Design the back, top and bottom of an indoor IP54 switch box, 704 mm long, which hangs on busbar trunking and weighs 47 kg; 500 a year. Measure x from mid-length, y up from mid-height and z forward from the inside of the back. Separate walls close both ends. A chassis 638 x 346 enters from the front, and a door whose skirts leave 403 mm of height seals on a 10 mm wide gasket at z = 268. Five contact noses, 43 x 200 together with a key out to 30 mm, pass through the back at x = 290. Press-in M6 studs (6 mm holes) stand in the back at x = -330, -294, 192, 228, y = ±168 and x = 262, 306, y = ±122, and in the bottom at x = 37, 73, z = 115 and x = 0, z = 60. A grommet for a 14 mm hole sits at (55, -131). Below: M63 gland at x = -255, z = 96; M16 sockets at x = 176 and 285, z = 225. Above: M8 rivet nuts for lifting at x = ±330, z = 105.

The shell has to be a tight box on three sides, open at both ends, with a flat seat for the door gasket. I fold it from one laser-cut blank of 1.5 mm DC01 steel: back, top, bottom and two front rims, four bends in all, each with an inside radius of 1.5. One blank leaves no seam along the back edges to seal.

It is 398 mm high outside, which leaves 2.5 mm to the door's skirts at top and bottom. The rims turn inward 24 mm. That seats the 10 mm gasket with room to spare and leaves 350 mm for the 346 mm chassis.

The outlet opening is 64 x 206 with 4 mm corners, so the noses and the key pass through together. All holes are cut in the flat: 63.3 for the gland, 16.3 for the sockets, 11.3 for the rivet nuts. Slung, each rivet nut carries 47 x 9.81 / 2 = 230 N of the weight; slanting slings add a sideways pull. The finish is powder coat, after the end walls are welded in.

The model, in OpenSCAD:

```openscad
/* Shell. */

$fn = 96;

DOOR_L = 712;
DOOR_H = 406;
SHEET = 1.5;
BOX_L = DOOR_L - 8;
BOX_H = DOOR_H - 8;
SIDE = BOX_H / 2 - SHEET;
DEPTH = 268;
RIM = 24;
PM = [-1, 1];
GLAND_X = -255;
GLAND_M = 63;
PORTS_X = [176, 285];
PORT_M = 16;
GLAND_Z = 96;  // the gland lies in the plane of the terminals
PORT_Z = 225;
LIFT_POINTS = [for (i = PM) [330 * i, 105]];  // over the centre of mass
RIVET_HOLE = 11.3;  // M8 for eye bolts
PLUG_X = 290;
SHROUD_STUDS = [for (x = [-28, 16], j = PM) [x, 122 * j]];
OUTLET = [64, 206];
RAIL_Y = 120;
STRAPS_X = [-312, 210];
STUD_SPAN = 36;
CLAMP_STUD = 48;
LOCK_X = 55;
LOCK_Y = -131;
LOCK_STUD_Z = 115;
REAR_STUDS = [for (j = PM, x = STRAPS_X, i = PM) [x + STUD_SPAN / 2 * i, (RAIL_Y + CLAMP_STUD) * j]];
LOCK_STUDS = [for (i = PM) [LOCK_X + STUD_SPAN / 2 * i, LOCK_STUD_Z]];
FLOOR_STUD = [0, -SIDE, 60];
eps = 0.01;

// A rectangle over the ranges x and y, with corners of radius r.
module rounded(x, y, r) {
    translate([x[0] + r, y[0] + r])
        offset(r = r)
            square([x[1] - x[0] - 2 * r, y[1] - y[0] - 2 * r]);
}

module holes(d, places = [[0, 0]], z = [-300, 300]) {
    for (p = places)
        translate([p.x, p.y, z[0]])
            cylinder(d = d, h = z[1] - z[0]);
}

// The bent sheet in section, with an inside radius of one thickness.
module folded() {
    mouth = BOX_H / 2 - RIM;
    difference() {
        rounded([-BOX_H / 2, BOX_H / 2], [-SHEET, DEPTH], 2 * SHEET);
        rounded([-SIDE, SIDE], [0, DEPTH - SHEET], SHEET);
        translate([-mouth, DEPTH - 2 * SHEET])
            square([2 * mouth, 3 * SHEET]);
    }
}

module shell() {
    difference() {
        rotate([90, 0, 90])
            linear_extrude(BOX_L, center = true)
                folded();

        translate([PLUG_X, 0, -SHEET - eps])
            linear_extrude(SHEET + 2 * eps)
                rounded([-OUTLET[0] / 2, OUTLET[0] / 2], [-OUTLET[1] / 2, OUTLET[1] / 2], 4);

        holes(14, [[LOCK_X, LOCK_Y]]);  // interlock grommet
        holes(6, concat(REAR_STUDS, [for (p = SHROUD_STUDS) [PLUG_X + p.x, p.y]]));  // clinch studs

        rotate([90, 0, 0]) {
            holes(6, concat(LOCK_STUDS, [[FLOOR_STUD.x, FLOOR_STUD.z]]), [SIDE - eps, BOX_H]);
            holes(GLAND_M + 0.3, [[GLAND_X, GLAND_Z]], [SIDE - eps, BOX_H]);  // EN 62444 gland hole M63
            holes(PORT_M + 0.3, [for (x = PORTS_X) [x, PORT_Z]], [SIDE - eps, BOX_H]);
            holes(RIVET_HOLE, LIFT_POINTS, [-BOX_H, -SIDE + eps]);
        }
    }
}

shell();
```
